We need 160 a year of a seat that lies between the welded stand of a wafer grinder and one corner of its cast-iron bed. The seat fills the 20 mm between a tube's top and the bed's sole; the tube is 150 mm wide with 6 mm walls and 9 mm corner radii, the sole measures 60 × 80 mm, and its centre lies 45 mm from the tube's inner edge and 50 mm from its end. An M16 screw comes down through the sole's centre and reaches 18 mm below it; bed and load weigh about 1,000 kg on four seats, of which two may carry everything, and the four must lie in one plane although welding distorts the stand.

The tube under the bed has only a 6 mm wall. An M16 thread would find three turns in it, and milling it level would thin it further. A separate block of S235 solves both. It is cut thicker than needed and welded on. After the stand has been stress-relieved, all four are milled in one plane to 20 mm and tapped, so the distortion from welding is cut away.

The M16 thread must go right through the block: the screw uses 18 mm of it, nine turns, and stops 2 mm above the tube's top. Over a closed tube, a tap that is run in after welding stops there. Its lead of two to three turns leaves the last 4 to 6 mm without full thread, so the screw jams 2 to 4 mm before it clamps the bed. So the 14 mm core hole is drilled on through the tube's 6 mm wall before tapping, 26 mm deep in all, and the tap runs out into the hollow below. The tube's designer is asked to add this 14 mm hole to the tube's upper wall under each seat, 45 mm from the inner edge and 50 mm from the end, to be drilled together with the block.

At 70 × 90 mm the block stands 5 mm beyond the sole on every side, so a casting that is slightly off still rests fully. Its inner edge lies 10 mm from the tube's, just clear of the 9 mm corner radius. If two seats carry everything, each takes 5 kN, or about 1 MPa under the sole, so strength doesn't set the size.

The model, in FreeCAD:

```python
"""Bed pad."""

import FreeCAD as App
import Part
from FreeCAD import Vector

PAD = (70, 90, 20)

pad = Part.makeBox(*PAD, Vector(-PAD[0] / 2, -PAD[1] / 2, -PAD[2]))
hole = Part.makeCylinder(16 / 2, PAD[2], Vector(0, 0, -PAD[2]))  # M16; its 14 mm core hole goes on through the tube's wall

result = pad.cut(hole)
Part.show(result)
```
